We need a pull stem for a bench tester's feed release. The operator lifts a knob by 3.5 mm; the stem must lift a half nut with it, against a spring that reaches 12 N.

Heights run from the half nut's top face, with the nut down:
- The nut has a 5 mm socket, 7 mm deep. An M3 screw comes in from the side at -3.5 mm, and its tip can reach to 2 mm from the axis.
- The spring, 5.3 mm inside, stands from 0 to 19 mm.
- A fixed sleeve surrounds the stem from 19 to 24 mm with a 5.1 mm bore.
- The knob rests on the sleeve at 24 mm. Its 6 mm bore ends at 39.5 mm in a recess 11 mm wide and 2.5 mm deep.

The stem is put in from above, through the knob. Knob and stem must not part, however often they are pulled. Alcohol gets on it. The quantity is 300 a year.

Each pull goes from the knob through the stem to the M3 screw's tip, so both ends get a solid shoulder. The stem is turned from 303 stainless, 48 mm long, and needs no coating against alcohol.

At the top, a head 9 mm across and 2 mm thick lies in the knob's recess. The knob lifts against this head, so the press fit below it only keeps the two together. That fit is 6.03 mm across and 8 mm long. The rest of the shank is 4.96 mm, and drops freely through the knob's 6 mm bore, the sleeve and the spring.

At the bottom, a groove 3.2 mm wide takes the M3 tip. It goes all round, so the stem can be fitted at any angle. Its 4 mm root still has 12.6 mm² of section: 12/12.6 = 1 MPa. The end stops 0.5 mm above the socket's floor, so that the screw alone sets the height.

The part in build123d (millimetres):

```python
"""Release stem. Origin at its lower end, 6.5 mm below the half nut's top face; z points up.
Constants that end in _Z or _TOP are heights above the bench."""

from build123d import *

PRESS = 0.03  # interference of pressed seats
RUN = 0.04  # play of running fits, off the shaft
HOUSING_H = 16.5
HOUSING_Z = 59
HOUSING_TOP = HOUSING_Z + HOUSING_H
GUIDE_Z = 63
SLEEVE_H = 15
STEM_D, STEM_Z, STEM_GROOVE_D, STEM_GROOVE_W, STEM_SEAT_D, STEM_SEAT_L = 5, 60, 4, 3.2, 6, 8
STEM_HEAD_D, STEM_HEAD_H = 9, 2
RELEASE_H = 18
RELEASE_RECESS = 2.5
RELEASE_Z = HOUSING_TOP + SLEEVE_H
SIDES = (-1, 1)


def turn(*outline):
    """Revolves an outline of (diameter, z) corners about z."""
    with BuildSketch(Plane.XZ) as half:
        Polygon(*[(d / 2, z) for d, z in outline], align=None)
    revolve(half.sketch, Axis.Z)


shank, pressed = STEM_D - RUN, STEM_SEAT_D + PRESS
low, high = (GUIDE_Z - STEM_Z + s * STEM_GROOVE_W / 2 for s in SIDES)
head = RELEASE_Z + RELEASE_H - RELEASE_RECESS - STEM_Z
with BuildPart() as stem:
    turn((0, 0), (shank - 0.8, 0), (shank, 0.4), (shank, low), (STEM_GROOVE_D, low), (STEM_GROOVE_D, high), (shank, high),
         (shank, head - STEM_SEAT_L - 1.5), (pressed, head - STEM_SEAT_L), (pressed, head), (STEM_HEAD_D, head),
         (STEM_HEAD_D, head + STEM_HEAD_H - 0.5), (STEM_HEAD_D - 1, head + STEM_HEAD_H), (0, head + STEM_HEAD_H))

result = stem.part
```
